Please design the front half of a small toy robot's legs. Heights z are from the floor; x and y are from the upright spindle, y backward.

- Rear half: meets yours at y = 0. A skid behind it is the robot's third point on the floor. Its 2 × 8 mm screws arrive at x ±20.5, z 67.2 and x ±18.4, z 6.4.
- Wheels: 19 mm across, x 24.2 to 31.8 each side, on 2 × 12 mm pins from x 21.7, at y 0, z 9.5.
- Gearbox: ears 1.2 mm thick in front of y = 0, with 1.7 × 4.75 mm screws at x ±18.8, z 33.4 and x ±12, z 9. Its case reaches 8.8 mm forward from z 17.7 to 65.6, within x ±11.4, and above z 58.9 within x ±17.4; from there to z 74 it reaches 6 mm forward within x ±9. Two pads on it reach 3.2 mm forward, at x 4.8 to 8.8, z 12.9 to 16.9 and at x -12.6 to -8.6, z 65.3 to 69.3. Its wings reach 9.2 mm forward at x ±8.5 to ±20.9, z 10.9 to 31.5. Outside the case turn two 18 mm gears at x ±14.5, z 55.4 to 58.2, a 24.7 mm gear on the spindle at z 61.7 to 63.9, and a 6.2 mm pinion for each wheel at z 20, out to x ±26.8.
- Spindle: 3 mm, needs a front half bearing at z 87.
- Fixed board: 27 mm across, 1 mm thick, underside at z 93.6.
- Spinning chest: 31.5 mm bore, lowest edge z 71.7 to 73.2. A pull mustn't lift it off.
- Four discs, glued in: 10.8 × 3 mm, at x ±12, z 46.2 and x ±14.3, z 23.1.

It falls off tables. 100,000 a year.

The wheel pins and the spindle lie at y = 0, so an open half shell can hold them in half-round seats. I mould it in ABS, which takes falls, in a tool that opens along y. The outside is built of drafted, faceted plates, and the 1.35 mm wall follows them, thinned to 1 mm under the recessed panels.

The wheel arches are 20.2 mm across, 0.6 mm clear of the tyres. The pins lie in 2.1 mm seats that the rear half closes. Four bosses carry 1 mm spigots that enter the rear half and line it up before the screws bite.

The neck is a half tube of 30.4 mm, which leaves the chest 0.55 mm all round. A 33 mm bead at z 73.9 sits just over the chest's lower bore and catches it when the head is pulled. Inside are a 1.6 mm rib with the half bearing and a groove for the board. Rings 2.6 mm high surround the disc seats. The sole stays 1 mm off the floor, so the wheels and the skid carry the robot.

The sloping wall between the feet reaches its full 10.4 mm depth at z 17.2, which leaves 0.2 mm to the gearbox's lower front edge, at z 17.8. If it did so only at z 17.5, the edge would have 0.02 mm, less than mouldings vary, and the wall might keep the gearbox off its bosses.

CAD program (CadQuery, mm):

```python
"""Leg front shell."""

import math
import cadquery as cq


class Plate:
    """A faceted armour plate, drawn from its outline (x, z) toward -y, the way its mould opens."""

    def __init__(self, outline, face, bevel=0, lean=((0, 0),), draft=1.5, base=0, panels=()):
        self.outline = outline  # convex; it holds at the depth "base", where the plate starts
        self.face = face  # the depth of the front, or its side view as (z, depth) points
        self.bevel = bevel
        self.lean = lean  # (x, slope): the front falls away sideways from x
        self.draft = draft  # one angle, or one for each side
        self.base = base
        self.panels = panels  # outlines of shallow recesses in the front


def box(x0, x1, z0, z1):
    return [(x0, z0), (x1, z0), (x1, z1), (x0, z1)]


def whole(*half):
    """A symmetric outline from its +x half, listed upward."""
    return [*half, *((-x, z) for x, z in reversed(half))]


def ridge(slope, flat=0):
    """A front that is flat in the middle and falls away to both sides."""
    return ((flat, slope), (-flat, -slope), *(((0, 0),) if flat else ()))


WALL = 1.35
RIB = 1.0
CORE_DRAFT = 0.75
PANEL_DEPTH = 0.35
BODY_SCREW_L = 8.0
SMALL_SCREW_L = 4.75
BODY_PILOT = 1.6
BODY_BOSS = 4.0
SMALL_PILOT = 1.35
SMALL_BOSS = 3.6
WELL_FLOOR = 2.5
SPIGOT_H = 1.0  # each boss enters the other half and locates it
TUBE_R, TUBE_TOP = 15.2, 96.0
BEAD_R, BEAD_Z, BEAD_H = 16.5, 73.9, 1.1  # a bead on the tube lies over the chest's bore, and takes a pull on the head
HIP_SCREW, ANKLE_SCREW = (20.5, 67.2), (18.4, 6.4)
LEG_DISC_D = 10.8
DISC_H = 3.0
DISC_RING = 1.0
THIGH_DISC, SHIN_DISC = (12.0, 12.8, 46.2), (14.3, 19.4, 23.1)  # x, depth of the seat, z
RING_ROOT = 2.2  # how far below its seat a disc's ring starts
TRUNK = Plate(whole((16, 10.4), (16, 60)), [(10.4, 3.5), (17.2, 10.4), (60, 10.4)])  # its slope clears the gearbox's lower front edge by 0.2
BELT = Plate(whole((21, 53.2), (22.2, 55), (22.2, 64.8), (19.8, 67.3)), 13.4, (0, 0, 0, 0.6, 0, 0, 0, 1.2), ridge(0.8, 16.4))
BUCKLE = Plate(whole((13.6, 58), (13.6, 67.6)), 16.2, 0.9, panels=(box(4.9, 11.3, 60, 66), box(-11.3, -4.9, 60, 66)))
CROTCH = Plate(whole((4.5, 49.6), (4.5, 68.2)), [(49.6, 15), (53.7, 19.6), (61, 19), (68.2, 16.8)], (0.5, 0, 0.5, 0), panels=(whole((1.5, 61.2), (2.8, 66.6)),))
HIP = Plate([(14.2, 52.2), (23.2, 52.2), (25.4, 54), (25.4, 67.4), (23, 70.9), (18, 70.9), (14.2, 67)], 9.4, (1, 1.2, 2, 1.6, 1.2, 1.2, 0))
THIGH = Plate([(3.7, 34), (21.9, 34), (18.7, 57.4), (3.7, 57.4)], THIGH_DISC[1], (0, 2.6, 0, 1))
SHIN = Plate([(6.2, 12), (24.7, 12), (22, 40.2), (4, 39.6)], [(12, 17), (24, 18.6), (37.4, 19.6), (40.2, 17.4)], (0, 1.8, 0, 1.6), panels=([(7.8, 27.4), (19.8, 27.4), (19.2, 36.6), (7.2, 36.2)],))
CALF = Plate([(14.6, 13), (29, 13), (30.9, 24), (27.7, 39.2), (25.4, 42.5), (14.6, 42.5)], 10.2, (0, 0, 0.8, 1.2, 2, 0), ((23, 0.2),), panels=([(24.6, 25), (28.6, 25.8), (25.9, 38.4), (23.4, 38.6)],))
GUARD = Plate([(23.2, 4.6), (34, 4.6), (35.1, 8), (35.7, 21.2), (29.5, 24.6), (23.2, 21.2)], [(4.6, 10), (9.4, 12.6), (24.6, 12.6)], (0, 0, 0.4, 0.4, 0.4, 0), draft=(4, 1.5, 1.5, 1.5, 1.5, 1.5),
              panels=([(25.2, 10.2), (33.8, 10.2), (34.3, 20.4), (29.5, 23.1), (25.2, 20.6)],))
WHEEL_FIN = Plate(box(32.1, 33.9, 2, 6.4), [(2, 3), (4.6, 7), (6.4, 8)], (0, 0.4, 0, 0))
SOLE_Z, SOLE_L = 1.0, 21.0  # the sole meets the floor after a nod of 3.5 degrees, before the weight passes over the wheels
FOOT = Plate([(2.7, SOLE_Z), (28.4, SOLE_Z), (29.6, 6), (29.6, 11.4), (24.6, 17), (6, 17), (2.7, 11.5)], [(SOLE_Z, SOLE_L), (4.4, 30.6), (7.8, 30.6), (10.6, 26), (17, 13)], (0, 0.8, 1, 1, 0, 1, 0.8),
             ((8, 0.22),), (CORE_DRAFT, 4, 4, 2, 2, 6, 9.5), panels=(box(14, 22, 4.9, 9.6),))
INSTEP = Plate([(11.3, 5), (24.6, 5), (24.6, 17.6), (8.4, 17.6)], [(8, 26.6), (12.6, 26.6), (17.6, 20)], (0, 0.7, 0, 0.7), ((12, 0.18),), panels=([(12.4, 13.2), (22.6, 13.2), (22.8, 18), (10.4, 18)],))
THIGH_SIDE = Plate(box(16, 23.5, 38.5, 48.9), 5, (0, 0.8, 0.8, 0))
LEG_FRONT_TRIM = [
    Plate([(3.8, 38), (6.7, 38), (6.7, 48.2), (3.8, 48.2)], [(39.4, 18), (48.2, 12.9)], (0, 0, 0, 0.8), base=9.6),  # inner cheek of the thigh
    Plate([(18.4, 38), (21.7, 38), (20.7, 49.8), (18.4, 49.8)], [(39.8, 17.8), (49.8, 11.6)], (0, 1, 0, 0), base=0),  # outer cheek
    THIGH_SIDE,
    Plate([(2.6, 21.4), (7, 21.4), (6, 43), (3.6, 43), (1.3, 41.4)], [(21.4, 11), (23.4, 13.4), (40.4, 13.4), (43, 11)], (0, 0, 0, 0, 0.5), base=9.6),  # inner calf plate
    *(Plate(box(0.9 + 0.33 * k, 3, 37.6 - 4.8 * k, 39.2 - 4.8 * k), 12, 0.3, base=9.6) for k in range(4)),  # its studs
    Plate([(3, 52.2), (10, 52.8), (8.4, 58.6), (3, 58.6)], [(52.2, 14.2), (58.6, 16)], (0, 0.4, 0, 0), ((4, 0.25),), base=11.8),  # groin plate
    Plate(box(8, 15.6, 55.4, 58.4), 14.3, 0.5, base=12.4),  # ledge under the buckle
    Plate(box(12.5, 16.8, 59.8, 66.2), 14.6, 0.5, base=12.4),  # belt block
    Plate(box(-1, 4.2, 44.9, 50.5), 11, base=9.6),  # step between the thighs
]
CALF_STUDS = [Plate(box(26.6 + 0.62 * k, 28.7 + 0.62 * k, 35.4 - 2.9 * k, 37.2 - 2.9 * k), 4, 0.3) for k in range(5)]
SHAFT_D = 2.0
SPINDLE_D = 3.0
PLAY = 0.2
WHEEL_R = 9.5
WHEEL_X = 24.2
WHEEL_L = 7.6
WHEEL_PIN_X, WHEEL_PIN_L = 21.7, 12.0  # ISO 2338
CASE_SCREWS = [(18.8, 33.4), (-18.8, 33.4), (12, 9), (-12, 9)]  # their bosses stand 0.1 off the wings, and set the wheels' mesh
EAR_T = 1.2
BRIDGE_Z = 87.0
HEAD_BOARD_Z, HEAD_BOARD_T, HEAD_BOARD_R = 93.6, 1.0, 13.5  # a groove just under the tube's top keeps the board
TUBE_MOUTH_R = HEAD_BOARD_R - 1.1
RUN = 0.15  # play of a shaft in a moulded bearing


def dot(a, b):
    return a[0] * b[0] + a[1] * b[1] + a[2] * b[2]


def facet(normal, point):
    size = math.sqrt(dot(normal, normal))
    return tuple(v / size for v in normal), dot(normal, point) / size


def faceted(facets):
    """The convex solid that lies behind all facets."""
    faces = []
    for normal, distance in facets:
        n = cq.Vector(*normal)
        x_dir = n.cross(cq.Vector(0, 0, 1) if abs(n.z) < 0.9 else cq.Vector(1, 0, 0)).normalized()
        y_dir = n.cross(x_dir)
        corners = [(n * distance + x_dir * u + y_dir * v).toTuple() for u, v in box(-400, 400, -400, 400)]
        for other, limit in facets:
            heights = [dot(other, p) - limit for p in corners]
            kept = []
            for p, q, a, b in zip(corners, corners[1:] + corners[:1], heights, heights[1:] + heights[:1]):
                if a <= 1e-7:
                    kept.append(p)
                if min(a, b) < -1e-7 and max(a, b) > 1e-7:
                    kept.append(tuple(u + (v - u) * a / (a - b) for u, v in zip(p, q)))
            corners = kept
        if len(corners) > 2:
            faces.append(cq.Face.makeFromWires(cq.Wire.makePolygon(corners, close=True)))
    return cq.Solid.makeSolid(cq.Shell.makeShell(faces)).fix()


def sides(outline, draft, base):
    drafts = draft if isinstance(draft, tuple) else [draft] * len(outline)
    return [facet((b[1] - a[1], -math.dist(a, b) * math.tan(math.radians(angle)), a[0] - b[0]), (a[0], -base, a[1])) for a, b, angle in zip(outline, outline[1:] + outline[:1], drafts)]


def fronts(plate):
    view = plate.face if isinstance(plate.face, list) else [(0, plate.face), (1, plate.face)]
    return [facet((slope, -1, (d0 - d1) / (z1 - z0)), (x, -d0, z0)) for (z0, d0), (z1, d1) in zip(view, view[1:]) for x, slope in plate.lean]


def pad(plate, wall=0.0):
    """The plate as a solid; with a wall, the room inside it."""
    walls, front = sides(plate.outline, plate.draft, plate.base), fronts(plate)
    bevels = plate.bevel if isinstance(plate.bevel, tuple) else [plate.bevel] * len(walls)
    facets = walls + front
    for (side, a), size in zip(walls, bevels):
        for face, b in front if size else ():
            normal = tuple(u + v for u, v in zip(side, face))
            length = math.sqrt(dot(normal, normal))
            facets.append((tuple(v / length for v in normal), (a + b - size * math.sqrt(1 - dot(side, face) ** 2)) / length))
    solid = faceted([(normal, distance - wall) for normal, distance in facets] + [((0, 1, 0), -plate.base + bool(wall))])
    for outline in () if wall else plate.panels:
        behind = faceted(sides(box(-60, 60, -60, 130), 0, 0) + [(normal, distance - PANEL_DEPTH) for normal, distance in front] + [((0, 1, 0), 1)])
        solid = solid.cut(well(outline, 0, draft=0).cut(behind))
    return solid


def well(outline, floor, mouth=40.0, draft=1.0):
    """A pocket that opens toward -y from a floor at that depth, or with that side view."""
    base = min(d for _, d in floor) if isinstance(floor, list) else floor
    floors = [(tuple(-v for v in normal), -distance) for normal, distance in fronts(Plate(outline, floor))]
    return faceted(sides(outline, -draft, base) + floors + [((0, -1, 0), mouth)])


def post(at, d, start, end, draft=CORE_DRAFT):
    """A round post or hole between two depths, d across at the start; it narrows by the draft."""
    height = abs(end - start)
    origin, way = cq.Vector(at[0], -start, at[1]), cq.Vector(0, -math.copysign(1, end - start), 0)
    if not draft:
        return cq.Solid.makeCylinder(d / 2, height, origin, way)
    return cq.Solid.makeCone(d / 2, d / 2 - height * math.tan(math.radians(draft)), height, origin, way)


def rod(d, start, end):
    return cq.Solid.makeCylinder(d / 2, math.dist(start, end), cq.Vector(*start), cq.Vector(*end) - cq.Vector(*start))


def rib(a, b, start, end, thick=RIB):
    """A rib along a line, from its top at the depth start to its root at the depth end."""
    across = cq.Vector(b[1] - a[1], a[0] - b[0], 0).normalized() * (thick / 2)
    outline = [(p[0] + s * across.x, p[1] + s * across.y) for p, s in ((a, -1), (a, 1), (b, 1), (b, -1))]
    return well(outline, start, end, 0.6)


def turned(profile):
    """A solid of revolution about z from (r, z) points."""
    return cq.Workplane("XZ").polyline(profile).close().revolve(360, (0, 0, 0), (0, 1, 0)).val()


def pair(shapes):
    """The shapes on the +x side, and their mirror images."""
    return [s for shape in shapes for s in (shape, shape.mirror("YZ"))]


def solids(shapes):
    """A workplane that holds all solids of the shapes."""
    return cq.Workplane("XY").newObject(shapes).solids()


FRONT_HALF = cq.Solid.makeBox(200, 100, 300, cq.Vector(-100, -100, -100))
LEG_FRONT = dict(middle=[TRUNK, BELT, BUCKLE, CROTCH], side=[HIP, THIGH, SHIN, CALF, GUARD, FOOT, INSTEP])


def plates(middle, side, wall=0.0):
    return [pad(plate, wall) for plate in middle] + pair([pad(plate, wall) for plate in side])


def neck_tube():
    bead = [(TUBE_R, BEAD_Z - 0.1), (BEAD_R, BEAD_Z), (BEAD_R, BEAD_Z + BEAD_H - 0.3), (TUBE_R, BEAD_Z + BEAD_H)]
    tube = turned([(0, 62), (TUBE_R - 3, 62), (TUBE_R, 63.6), *bead, (TUBE_R, TUBE_TOP - 0.2), (TUBE_R - 3, TUBE_TOP), (2, TUBE_TOP + 1.8), (0, TUBE_TOP + 1.8)])
    return tube.intersect(FRONT_HALF)


def disc_ring(at, depth, d, root):
    return post(at, d + 2 * DISC_RING + 0.6, root, depth + DISC_H - 0.4, math.degrees(math.atan(0.3 / (depth + DISC_H - 0.4 - root))))


def disc_seat(at, depth, d):
    return post(at, d + PLAY, depth, depth + DISC_H + 1, 0)


def leg_front_skin():
    return (
        solids(plates(**LEG_FRONT) + [neck_tube()])
        .combine()
        .union(solids(pair([pad(plate) for plate in LEG_FRONT_TRIM + CALF_STUDS + [WHEEL_FIN]])))
        .union(solids(pair([disc_ring((x, z), depth, LEG_DISC_D, depth - RING_ROOT) for x, depth, z in (THIGH_DISC, SHIN_DISC)])))
        .cut(solids(pair([disc_seat((x, z), depth, LEG_DISC_D) for x, depth, z in (THIGH_DISC, SHIN_DISC)])))
    )


def boss(at, d, *ties, start=0.0):
    """A screw boss that grows from its top to the shell's wall, with ribs toward side walls."""
    return [post(at, d, start, 32, -0.5)] + [rib(at, (at[0] + x, at[1] + z), start, 32, 0.6 * d) for x, z in ties]


def body_pilot(at):
    return post(at, BODY_PILOT + 0.05, -SPIGOT_H, BODY_SCREW_L - WELL_FLOOR + 0.7, 0.5)


def small_pilot(at, top):
    return post(at, SMALL_PILOT + 0.05, top, top + SMALL_SCREW_L - EAR_T + 0.6, 0.5)


def spigots(*places):
    return pair([post(at, BODY_BOSS, 0, -SPIGOT_H, 5) for at in places])


def leg_room(parts):
    """What both leg shells hold: the plates' rooms, the tube with the head board's groove, and the wheel arches."""
    bore, ledge, top = TUBE_R - WALL, TUBE_MOUTH_R, HEAD_BOARD_Z + HEAD_BOARD_T
    tube = turned([(0, 62), (bore - 2, 62), (bore, 64.6), (bore, HEAD_BOARD_Z - 2), (ledge, HEAD_BOARD_Z - 1.2), (ledge, HEAD_BOARD_Z - 0.13), (bore - 0.15, HEAD_BOARD_Z - 0.03),
                   (bore - 0.15, top + PLAY), (ledge, top + PLAY + 0.1), (ledge, TUBE_TOP + 2), (0, TUBE_TOP + 2)])
    x0, x1 = WHEEL_X - PLAY, WHEEL_X + WHEEL_L + PLAY
    arch = rod(2 * WHEEL_R + 1.2, (x0 - 1, 0, WHEEL_R), (x1 + 1, 0, WHEEL_R)).intersect(pad(Plate(box(x0 - 0.1, x1 + 0.1, -2, 22), 12, draft=CORE_DRAFT)))
    return (
        solids(plates(**parts, wall=WALL) + [tube] + pair([arch, pad(THIGH_SIDE, WALL)]))
        .combine()
        .cut(solids(pair([well(box(WHEEL_PIN_X + 0.6, x0 - 0.1, WHEEL_R - 2.4, WHEEL_R + 2.4), 0, 32, 0.6), well(box(x1 + 0.1, x1 + 3, WHEEL_R - 6, WHEEL_R + 2.4), 0, 14, 0.6)])))
    )


def wheel_pin_seats():
    return pair([rod(SHAFT_D + 0.1, (WHEEL_PIN_X - PLAY, 0, WHEEL_R), (WHEEL_PIN_X + WHEEL_PIN_L + PLAY, 0, WHEEL_R))])


room = (
    leg_room(LEG_FRONT)
    .cut(solids(pair(boss(HIP_SCREW, BODY_BOSS, (0, 4)) + boss(ANKLE_SCREW, BODY_BOSS, (0, -4.8), (4.4, 1.6)))))
    .cut(solids(pair(boss(CASE_SCREWS[0], SMALL_BOSS, (3.4, 0), start=EAR_T) + boss(CASE_SCREWS[2], SMALL_BOSS, start=EAR_T))))
    .cut(solids([well(box(-3, 3, BRIDGE_Z - 0.8, BRIDGE_Z + 0.8), 0, 16, 0.6)]))  # front half of the spindle's bearing
)

result = (
    leg_front_skin()
    .cut(room)
    .union(solids(spigots(HIP_SCREW, ANKLE_SCREW)))
    .cut(solids(pair([body_pilot(HIP_SCREW), body_pilot(ANKLE_SCREW)]) + [small_pilot(at, EAR_T) for at in CASE_SCREWS]))
    .cut(solids(wheel_pin_seats() + [rod(SPINDLE_D + RUN, (0, 0, BRIDGE_Z - 3), (0, 0, BRIDGE_Z + 3))]))
)
```
